A delivery robot's 5 kg battery lies on the steel chassis plate and is changed from the rear. This part carries it and stops it at the front. Datum: the plate's top, at the robot's centre; y points rearward.

- Battery: 135 wide, 265 long, 85 high, centred on the datum.
- Front cushion: foam 120 × 20, pressed to 7 mm between battery and this part, its middle 18 mm up.
- Two hold-down straps, 25 wide, cross at y = ±80. Their feet reach x = ±92 and need 86 mm from foot to bridge. Threads M5 in the plate at (±83, ±80) serve straps and tray together.
- A removable rear stop starts at y = 139.5.
- Keep clear of guide bushes, 48 across, at (±115, −51).
- Hardest stop, with the robot empty, at 2.8 m/s²: 14 N forward.
- Dry, indoors; 2,000 a year.

The battery needs a flat seat, a front stop and an open rear. One piece of 1.5 mm galvanised steel, laser-cut and folded once, gives all three and needs no paint or tool of its own.

The floor is as wide as the battery, 135 mm, and ends level with its rear face at y = 132.5, short of the rear stop. The front lip's inner face stands at y = −139.5, which leaves the 7 mm for the foam. It is 30 mm high, so it backs the whole pad, which reaches 28 mm.

In the hardest stop 14 N act about 16.5 mm above the floor. On a section 135 × 1.5 mm that is 231 / 51 = 4.5 MPa.

Two pairs of ears, 25 mm wide and 184 mm across, reach under the straps' feet. So feet and battery stand on the same level, and the straps keep 1 mm of play over the 85 mm battery. Holes of 5.5 mm let the straps' screws hold the tray as well.

CAD program (CadQuery, mm):

```python
"""Battery tray."""

import cadquery as cq

SHEET_T = 1.5
CLEAR = {2.5: 2.9, 3: 3.4, 4: 4.5, 5: 5.5, 6: 6.6}  # ISO 273 medium
BATTERY = (135, 265, 85)
STRAP_Y = 80
STRAP_W = 25
STRAP_SCREW_X = 83
PAD_T = 7
TRAY_END = BATTERY[1] / 2 + PAD_T
TRAY_LIP = 30

lip = -TRAY_END - SHEET_T
tray = (
    cq.Workplane("YZ")
    .polyline([
        (lip, TRAY_LIP),
        (lip, 0),
        (BATTERY[1] / 2, 0),
        (BATTERY[1] / 2, SHEET_T),
        (lip + SHEET_T, SHEET_T),
        (lip + SHEET_T, TRAY_LIP),
    ])
    .close()
    .extrude(BATTERY[0] / 2, both=True)
    .edges(cq.selectors.NearestToPointSelector((0, lip + SHEET_T, SHEET_T)))
    .fillet(SHEET_T)
    .edges(cq.selectors.NearestToPointSelector((0, lip, 0)))
    .fillet(2 * SHEET_T)
)

# ears under the straps' feet
ears = (
    cq.Workplane("XY")
    .pushPoints([(0, -STRAP_Y), (0, STRAP_Y)])
    .rect(2 * STRAP_SCREW_X + 18, STRAP_W)
    .extrude(SHEET_T)
    .edges("|Z")
    .fillet(3)
)
screw_holes = (
    cq.Workplane("XY")
    .rect(2 * STRAP_SCREW_X, 2 * STRAP_Y, forConstruction=True)
    .vertices()
    .circle(CLEAR[5] / 2)
    .extrude(SHEET_T)
)

result = tray.union(ears).cut(screw_holes)
```
